This lid closes a robot's gear housing, and the gearmotor hangs by screws that pass through it. Left and right units are mirrored; 40 lids a year in all.

Take the output axis and the housing's centreline as datum. The housing's flat top is 110 mm wide and runs from 107 mm ahead to 64 behind. M6 threads lie 49 mm either side, at 99 and 54 ahead and 53 behind. Two 6 mm dowels stand on the centreline, 99 ahead and 53 behind. The seal lies in a groove in the housing.

The front and rear screws come down through a steel mounting plate above and carry about 800 N each. A hand-turned 12 mm crank with its own O-ring passes through, 29 mm to one side, level with the axis. Its pin is pushed sideways with 105 N, 21 mm below the lid.

The crank sets the thickness. It needs a guide long enough to hold it upright and still leave metal on both sides of its O-ring. In 10 mm plate, with 9 mm bearing after the chamfers, the tilting force gives an edge pressure of about 18 MPa, which is fine for a lever turned now and then by hand.

I use 6061-T6, laser-cut to 110 × 171 mm, with the crank bore finished to size. The laser leaves out the two dowel holes, which are drilled in the same setting as the bore: its cut through 10 mm is not true enough for 0.1 mm of play on the pins. The faces stay plain, because the housing holds the seal groove and the lid has only to lie flat on it. Clamped between housing and mounting plate, it carries the screws' load in compression.

Only the crank bore is off centre. With a 0.5 mm chamfer at both ends of it, the lid can be turned over for the other side. Dowel holes of 6.1 mm slip over the pins, and the six screw holes are 6.6 mm.

CAD program (CadQuery, mm):

```python
"""Gear lid. Turned over, it serves the other side. Two dowels place it, and guide the gearmotor onto its plate."""

import cadquery as cq

SIDES = (1, -1)  # left, right
LEAD_IN = 0.5
CLEAR = {3: 3.4, 4: 4.5, 5: 5.5, 6: 6.6, 8: 9, 10: 11}  # clearance holes by screw size
CASE_HALF = 55
CASE_Y = (-107, 64)
SPUR_MODULE = 2
PINION_TEETH = 17
GEAR_TEETH = 37
COUNTER_Y = -SPUR_MODULE * (PINION_TEETH + GEAR_TEETH) / 2
LID_T = 10
SCREW_X = 49
MOUNT_Y = (-99, 53)
DOWEL = (6, 28)
CRANK_X = 29
CRANK_D = 12
CASE_MIDDLE, CASE_L = sum(CASE_Y) / 2, CASE_Y[1] - CASE_Y[0]
MOUNTING_SCREWS, LID_SCREWS = ([(s * SCREW_X, y) for y in ys for s in SIDES] for ys in (MOUNT_Y, (COUNTER_Y,)))
DOWELS = [(0, y) for y in MOUNT_Y]

result = (
    cq.Workplane("XY", origin=(0, CASE_MIDDLE, 0))
    .box(2 * CASE_HALF, CASE_L, LID_T, centered=(True, True, False))
    .edges("|Z")
    .fillet(2)
    .faces(">Z")
    .workplane(origin=(0, 0, 0))
    .pushPoints(MOUNTING_SCREWS + LID_SCREWS)
    .hole(CLEAR[6])
    .pushPoints(DOWELS)
    .hole(DOWEL[0] + 0.1)
    .pushPoints([(CRANK_X, 0)])
    .hole(CRANK_D)
    .edges(cq.selectors.RadiusNthSelector(-1))
    .chamfer(LEAD_IN)
)
```
